Rental users take a quadcopter's propellers off for transport and need a nut that goes on with a 6 mm spanner. It screws onto an M4 stud and presses on a ribbed lock washer, 7 mm outside and 4.3 mm inside. The stud's end stands 3.8 mm above the washer's top. The washer lies in a recess 7.4 mm across, whose rim is 0.5 mm higher than the washer. Tightening torque is 0.25 N m, the propeller lifts with up to 10 N at 8,750 rpm, and its drive torque does not pass through the nut. Plan for 4,000 a year, used outdoors.

The recess limits the width: a 6 mm hexagon is 6.9 mm over its corners, so I turn them down to 6.5 mm, which leaves 0.45 mm all round in the 7.4 mm recess and still gives the spanner its flats. The nut is cut from hexagon bar, so no flats need milling.

It is closed by a dome, 7.2 mm high in all, so the stud's end is covered where fingers work. The thread is 4.9 mm deep and the drilling 6 mm. The stud enters by 3.8 mm, so the nut always clamps before it bottoms.

At 0.25 N m the clamp force is about 310 N, thirty times the lift. Between thread and flats only 1 mm of wall remains, which is why I use 7075-T6, black anodised, rather than a softer alloy.

The part in OpenSCAD (millimetres):

```openscad
// Propeller nut.

$fn = 96;

STUD_D = 4;
// tightened to 0.25 N m
NUT_D = 6.5;
NUT_H = 7.2;
NUT_AF = 6;
NUT_THREAD = 4.9;
NUT_DRILL = 6;

eps = 0.01;

function drill_point(d, angle = 118) = d / 2 / tan(angle / 2);

r = NUT_D / 2;
core = 3.3 / 2;

module nut() {
    intersection() {
        rotate_extrude()
            polygon([
                [STUD_D / 2, 0],
                [r, 0],
                for (a = [0 : 3.75 : 90]) [r * cos(a), NUT_H - r + r * sin(a)],
                [0, NUT_DRILL + drill_point(2 * core, 140)],
                [core, NUT_DRILL],
                [core, NUT_THREAD],
                [STUD_D / 2, NUT_THREAD]
            ]);

        // what is left of the hexagon bar takes the spanner
        translate([0, 0, -eps])
            cylinder(r = NUT_AF / 2 / cos(30), h = NUT_H + 2 * eps, $fn = 6);
    }
}

nut();
```
